The machine has two waste bins for used pipette tips, each made of two pieces. Yours is the flat outer end and the floor.

Count from the outer end's outside face and from the deck the bin stands on. The other piece is a U-shaped wall of 1.5 mm aluminium sheet, 139 mm wide outside. Its round end has an outside radius of 69.5 mm, centred 175.5 mm from your end's face. It stands on your floor, and its straight sides finish at 290 mm, with the last 10 mm flared outward. Their bottom corners at your end are cut off by 3 mm each way, to clear a bend.

Gripper fingers pass 312 mm above the deck. The bin may hold 3 kg of tips and plates, is lifted out by hand, and gets washed. We need 400 a year.

End and floor are one strip of 1.5 mm 5052, cut by laser and bent. The fold replaces a weld across the bottom edge, where washing water would find any gap, and 5052 takes tight bends and welds well.

The strip is 139 mm wide, like the wall. The floor ends in a half circle of 69.5 mm radius, 245 mm from the end's face. Its edge therefore lies flush under the wall all the way round, and the seam can be welded from outside. The inside bend radius is 1.5 mm, equal to the sheet. The wall's cut corners clear it, but leave an opening up to 1.5 mm wide at each end of the bend. The weld must fill both with rod, or washing water runs through.

The end rises to 290 mm to match the sides. As the lip leans, the inner corner of its edge stands 0.8 mm higher, 21 mm under the passing fingers. Its last 10 mm lean outward by 6 mm. That stiffens the rim, leads tips in and gives the hand an edge to lift by. A bare laser cut with two square, free corners could cut that hand. The corners are therefore rounded to 5 mm, and the rim is deburred on both faces, round the corners and down to the wall, before coating. Coating follows after welding, so the seam is covered too.

CAD program (FreeCAD, mm):

```python
"""Bin end."""

import math

import FreeCAD as App
import Part
from FreeCAD import Vector

RIGHT = Vector(0, 1, 0)
UP = Vector(0, 0, 1)

BIN, BIN_T, BIN_LIP = (139, 245, 290), 1.5, (6, 10)


def fillet_bends(shape, points, radius):
    """Rounds the edges whose middles lie at these points."""
    edges = [e for e in shape.Edges if any(e.CenterOfMass.distanceToPoint(p) < 1e-3 for p in points)]
    return shape.makeFillet(radius, edges)


half, (lip_out, lip_up) = BIN[0] / 2, BIN_LIP
lip_length = math.hypot(lip_out, lip_up)
lip_normal = Vector(0, lip_up / lip_length, lip_out / lip_length)

near = [
    Vector(0, -lip_out, BIN[2]),
    Vector(0, 0, BIN[2] - lip_up),
    Vector(0, 0, 0),
    Vector(0, BIN[1] - half, 0),
]
far = [
    near[0] + lip_normal * BIN_T,
    near[1] + (lip_normal + RIGHT) * (BIN_T / (1 + lip_normal.y)),
    near[2] + (RIGHT + UP) * BIN_T,
    near[3] + UP * BIN_T,
]

corners = near + far[::-1]
profile = Part.Face(Part.makePolygon(corners + corners[:1]))
profile.translate(Vector(-half, 0, 0))
end = profile.extrude(Vector(BIN[0], 0, 0))
end = fillet_bends(end, [near[1], far[2]], BIN_T)
end = fillet_bends(end, [far[1], near[2]], 2 * BIN_T)

floor = Part.makeCylinder(half, BIN_T, Vector(0, BIN[1] - half, 0), UP, 180)
end = end.fuse(floor).removeSplitter()

lip_corners = [e for e in end.Edges if e.CenterOfMass.z > BIN[2] and abs(e.CenterOfMass.x) > half - 1e-3]
end = end.makeFillet(5, lip_corners)  # the lip's free corners, for the hand; the rim is deburred on both faces

result = end
Part.show(result)
```
